Design the right-hand outer panel of a benchtop cooling unit, 1,000 a year. Datum: x right from the centreline, y back from the front, z up from the bench, in mm.

- Outer face x = 110; front y = 0, rear y = 420; vertical corners R15 outside, to suit corner guards with 3 mm pegs at y = 24 and 396, z = 473.5.
- Floor: underside z = 20, edge x = 108.5, M4 nuts at x = 99, y = 110 and 310. Under it stand feet of 30 mm diameter, at x = 90, y = 60 and 360.
- Front partition: face y = 22, M4 nuts at x = 70, z = 31 and 340.
- Rear panel: face y = 419, M4 nuts at x = 86.5, z = 60, 250 and 440.
- Front panels end at x = 79.5.
- Top cover: underside z = 479, edge x = 108.5; it needs support.
- Handle pocket: 86 × 28, centred at y = 210, z = 417. It lifts with 200 N.
- Earth: the unit runs on 220 V, so this panel takes an earth wire of its own, on an M4 stud inside at y = 375, z = 452.

About 110 m³/h of warm air leaves here, behind a fan ending at y = 128. Fingers must stay out. Indoor use, with coolant splashes.

One piece of 1 mm DC01, laser cut, bent and powder coated, wraps the side and both R15 corners, so no seam shows on the side.

The lift decides the lower edge. An 18 mm sill folds under the floor from y = 80 to 340, 5 mm clear of the feet, so 200 N bears on steel and does not hang on two screws. A matching ledge at the top, y = 30 to 390, carries the cover and stiffens the edge above the handle. Both folds have relief cuts at their ends.

At the front the sheet turns inward at x = 80.5, 1 mm from the front panels, and two 14 mm tabs reach the partition.

Air leaves through 130 slots of 4 × 34 mm, all behind the fan. They give 177 cm², so 110 m³/h passes at about 1.7 m/s, and 4 mm stops a finger.

Screw holes are 5 mm for M4, and the handle opening is 0.3 mm over the pocket, to allow for bending and paint.

Paint can insulate the panel at its screws, so they cannot be relied on to earth it. An M4 × 10 stud for its own earth wire is therefore welded to the bare inner face at y = 375, z = 452. Its thread and flange are masked before coating, so the wire's terminal seats on bare metal.

The part in CadQuery (millimetres):

```python
"""Right side."""

from math import copysign
import cadquery as cq

WIDTH, DEPTH, FLOOR, TOP, CORNER_R = 220, 420, 20, 480, 15
SKIN = 1
SHEET = 1.5
SEAM_X = 80
SEAM = 1
FIT = 0.5
SNAP_FIT = 0.3
SIDE_X = WIDTH / 2
BASE_TOP = FLOOR + SHEET
FLANGE = 18
BULKHEAD_Y = 22
SILL = (80, 340)
TAB_X = 70
TAB_Z = (31, 340)
TAB_W = 14
SLOT, SLOT_PITCH, SLOT_Y, ROW_Z, ROW_PITCH = (4, 34), 10, 141, 73, 50
HANDLE_Z = 417
POCKET = (86, 28)
SLOT_ROWS = [(ROW_Z + i * ROW_PITCH, 0, n) for i, n in enumerate([25, 25, 25, 15, 15, 15])] + [(HANDLE_Z, 15, 10)]  # height, first, count
GUARD_LEG = 15
GUARD_Z = 473.5
PEG_D, PEG_Y, LEDGE = 3, 9, (CORNER_R + GUARD_LEG, DEPTH - CORNER_R - GUARD_LEG)
M4_WIDE = 5
EARTH_AT = (375, 452)
STUD, STUD_FLANGE = (4, 10), (5.5, 1)  # diameter, height above the sheet


def folded(plane, corner, legs, span):
    """Sheet folded once, with signed legs from its outer corner, between two offsets of the plane."""
    (x, y), (a, b) = corner, legs
    tx, ty = copysign(SKIN, a), copysign(SKIN, b)
    return (
        cq.Workplane(plane)
        .workplane(offset=span[0])
        .moveTo(x + a, y)
        .lineTo(x + 2 * tx, y)
        .tangentArcPoint((x, y + 2 * ty), relative=False)
        .lineTo(x, y + b)
        .lineTo(x + tx, y + b)
        .lineTo(x + tx, y + 2 * ty)
        .tangentArcPoint((x + 2 * tx, y + ty), relative=False)
        .lineTo(x + a, y + ty)
        .close()
        .extrude(span[1] - span[0])
    )


def make_right_side():
    edge, low = SEAM_X + SEAM / 2, FLOOR - SKIN
    inner, bend_x, bend_y = SIDE_X - SKIN, SIDE_X - CORNER_R, DEPTH - CORNER_R
    body = (
        cq.Workplane("XY", origin=(0, 0, low))
        .moveTo(edge, DEPTH)
        .lineTo(bend_x, DEPTH)
        .tangentArcPoint((SIDE_X, bend_y), relative=False)
        .lineTo(SIDE_X, CORNER_R)
        .tangentArcPoint((bend_x, 0), relative=False)
        .lineTo(edge + 2 * SKIN, 0)
        .lineTo(edge + 2 * SKIN, SKIN)
        .lineTo(bend_x, SKIN)
        .tangentArcPoint((inner, CORNER_R), relative=False)
        .lineTo(inner, bend_y)
        .tangentArcPoint((bend_x, DEPTH - SKIN), relative=False)
        .lineTo(edge, DEPTH - SKIN)
        .close()
        .extrude(TOP - low)
    )
    body = body.union(folded("XY", (edge, 0), (5, BULKHEAD_Y - 2 * SKIN), (BASE_TOP + FIT, TOP - SKIN)))
    tab_corner = (edge + SKIN, BULKHEAD_Y)
    tab_legs = (TAB_X - TAB_W / 2 - tab_corner[0], 5 - BULKHEAD_Y)
    for z in TAB_Z:
        body = body.union(folded("XY", tab_corner, tab_legs, (z - TAB_W / 2, z + TAB_W / 2)))

    # a sill reaches under the base, and a ledge under the top cover stiffens the edge above the handle
    for span, z, up in ((SILL, low, 1), (LEDGE, TOP - SKIN, -1)):
        relief = cq.Workplane("XY", origin=(SIDE_X - SKIN / 2, DEPTH / 2, z)).box(
            SKIN, span[1] - span[0] + 2 * SKIN, 5 * SKIN
        )  # bend reliefs
        body = body.cut(relief).union(folded("ZX", (z, SIDE_X), (5 * up, -FLANGE), span))

    side = cq.Workplane("YZ", origin=(SIDE_X, 0, 0))
    slots = (
        side.pushPoints([(SLOT_Y + (first + i) * SLOT_PITCH, z) for z, first, count in SLOT_ROWS for i in range(count)])
        .rect(*SLOT)
        .extrude(-SKIN)
    )
    pocket = side.center(DEPTH / 2, HANDLE_Z).rect(POCKET[0] + SNAP_FIT, POCKET[1] + SNAP_FIT).extrude(-SKIN)
    pegs = (
        cq.Workplane("YZ", origin=(SIDE_X, 0, 0))
        .pushPoints([(y, GUARD_Z) for y in (CORNER_R + PEG_Y, DEPTH - CORNER_R - PEG_Y)])
        .circle((PEG_D + FIT) / 2)
        .extrude(-SKIN)
    )
    body = body.cut(slots).cut(pocket).cut(pegs)

    base_holes = (
        cq.Workplane("XY", origin=(0, 0, low))
        .pushPoints([(99, y) for y in (110, 310)])
        .circle(M4_WIDE / 2)
        .extrude(SKIN)
    )
    bulkhead_holes = (
        cq.Workplane("XZ", origin=(0, BULKHEAD_Y, 0))
        .pushPoints([(TAB_X, z) for z in TAB_Z])
        .circle(M4_WIDE / 2)
        .extrude(SKIN)
    )
    rear_holes = (
        cq.Workplane("XZ", origin=(0, DEPTH, 0))
        .pushPoints([(86.5, z) for z in (60, 250, 440)])
        .circle(M4_WIDE / 2)
        .extrude(SKIN)
    )
    # the earth stud is welded to bare sheet, then masked for the powder; its thread is drawn plain
    inside = cq.Workplane("YZ", origin=(inner, 0, 0)).center(*EARTH_AT)
    flange = inside.circle(STUD_FLANGE[0] / 2).extrude(-STUD_FLANGE[1])
    stud = inside.circle(STUD[0] / 2).extrude(-STUD[1]).union(flange)
    return body.cut(base_holes).cut(bulkhead_holes).cut(rear_holes).union(stud)


result = make_right_side()
```
